The fixed half of a drone's direct-drive rotor motor carries the stator and the shaft's bearings.

Heights are from the mounting plate, on the motor's axis:
- Plate: 5 mm thick, with M5 screws from below at x and y = ±34. It has a 30 mm centre hole and, for cooling air, two windows beside it, 33 mm wide in x, at y = ±20 to ±39. Under the motor it is 88 mm square, and it runs on toward −x, 62 mm wide.
- Stator: 84 mm bore, from 14 to 38 mm, bonded on. Its coils hang 3.5 mm lower, and its leads leave on the −x side.
- Bearings: two 6002 (15 × 32 × 9 mm), at 4 to 13 mm and 29 to 38 mm. The shaft pulls upward on the lower one.
- A spinning magnet ring, 132 mm inside, starts 10 mm up.
- Loads: 425 N lift, 26 N m torque.
- Air must pass up through this piece to the coils.
- Keep it light: it sits at the end of an arm. 1,200 a year, in spray and dust.

The two bearing seats and the stator's seat must share one axis or the air gap varies, so this is a turned part. I make it from 6061-T6 and mill only the openings.

Each bearing bore is 31.98 mm for a light press. Between them a 28 mm bore leaves a shoulder, and the lower bearing pushes up against it at 13 mm. The lift goes into solid metal, not into a press fit.

The stator slides onto 83.96 mm and sits on a 90 mm step at 14 mm. Bonded over 24 mm of height, 26 N m shears the glue by only 0.1 N/mm².

Between the bearing tower, 41 mm outside, and the stator's 3 mm wall I hollow out a well. That saves weight, and four 14 mm holes in its floor let air up. A ring of 9 mm holes in the flange feeds the coils from outside the plate. Twelve of the 14 do so: the two beside the lead slot lie over the plate, which shuts them. The flange is 126 mm wide and 6 mm thick, clear of the magnet ring, with a 16 mm slot for the leads.

The model, in OpenSCAD:

```openscad
// Motor base. z = 0 is the arm tube's axis; the mounting plate's top, from which the brief counts, is POD_TOP, at z = 34.

$fn = 192;
eps = 0.01;

LEAD_IN = 0.5;
CLAMP_TOP = 29;
POD_T = 5;
POD_TOP = CLAMP_TOP + POD_T;
STATOR_BORE = 84;
STATOR_Z = 48;
STATOR_H = 24;
BASE_D = 126;
BASE_T = 6;
BASE_SHOULDER = 90;
BASE_TOWER = 41;
BASE_WELL = 78;
BASE_SCREW = 34;
BASE_TOP = STATOR_Z + STATOR_H;
BEARING_D = 32;  // 6002-2RS
BEARING_W = 9;
BEARING_ZS = [38, 63];

function polar(r, angle) = [r * cos(angle), r * sin(angle)];
function circle_of(r, count, start = 0) = [for (k = [0 : count - 1]) polar(r, start + 360 * k / count)];

module holes(places, d, z0, z1) {
    for (at = places)
        translate([at[0], at[1], z0 - eps])
            cylinder(d = d, h = z1 - z0 + 2 * eps);
}

module rounded(xs, ys, r) {
    translate([xs[0] + r, ys[0] + r])
        offset(r = r)
            square([xs[1] - xs[0] - 2 * r, ys[1] - ys[0] - 2 * r]);
}

// Revolves corners [diameter, z] about z.
module turned(corners) {
    rotate_extrude()
        polygon([for (c = corners) [c[0] / 2, c[1]]]);
}

BASE_HOLES = [for (x = [-BASE_SCREW, BASE_SCREW], y = [-BASE_SCREW, BASE_SCREW]) [x, y]];
BASE_VENTS = [for (side = [1, -1], angle = [72, 108]) polar(30, side * angle)];
BASE_LEAD_SLOT = 16;

low = BEARING_ZS[0] + BEARING_W;
high = BEARING_ZS[1];
flange = POD_TOP + BASE_T;
bore = BEARING_D - 0.02;

difference() {
    turned([
        [BEARING_D + 1, POD_TOP], [BASE_D, POD_TOP], [BASE_D, flange],
        [BASE_SHOULDER, flange], [BASE_SHOULDER, STATOR_Z], [STATOR_BORE - 0.04, STATOR_Z],
        [STATOR_BORE - 0.04, BASE_TOP - LEAD_IN], [STATOR_BORE - 1, BASE_TOP],
        [BEARING_D + 1, BASE_TOP], [bore, BASE_TOP - LEAD_IN], [bore, high],
        [BEARING_D - 4, high], [BEARING_D - 4, low], [bore, low], [bore, POD_TOP + LEAD_IN]
    ]);
    turned([
        [BASE_TOWER, flange - 1], [BASE_WELL, flange - 1],
        [BASE_WELL, BASE_TOP + eps], [BASE_TOWER, BASE_TOP + eps]
    ]);
    holes(BASE_VENTS, 14, POD_TOP, flange);
    holes(BASE_HOLES, 5, POD_TOP, flange);
    holes([for (at = circle_of(BASE_D / 2 - 7, 24, 7.5))
               if (at[0] > -52 && min([for (screw = BASE_HOLES) norm(at - screw)]) > 10.5) at],
          9, POD_TOP, flange);
    translate([0, 0, POD_TOP - eps])
        linear_extrude(BASE_T + 2 * eps)
            rounded([-BASE_D, -BASE_SHOULDER / 2 - 2], [-BASE_LEAD_SLOT / 2, BASE_LEAD_SLOT / 2], 6.5);
}
```
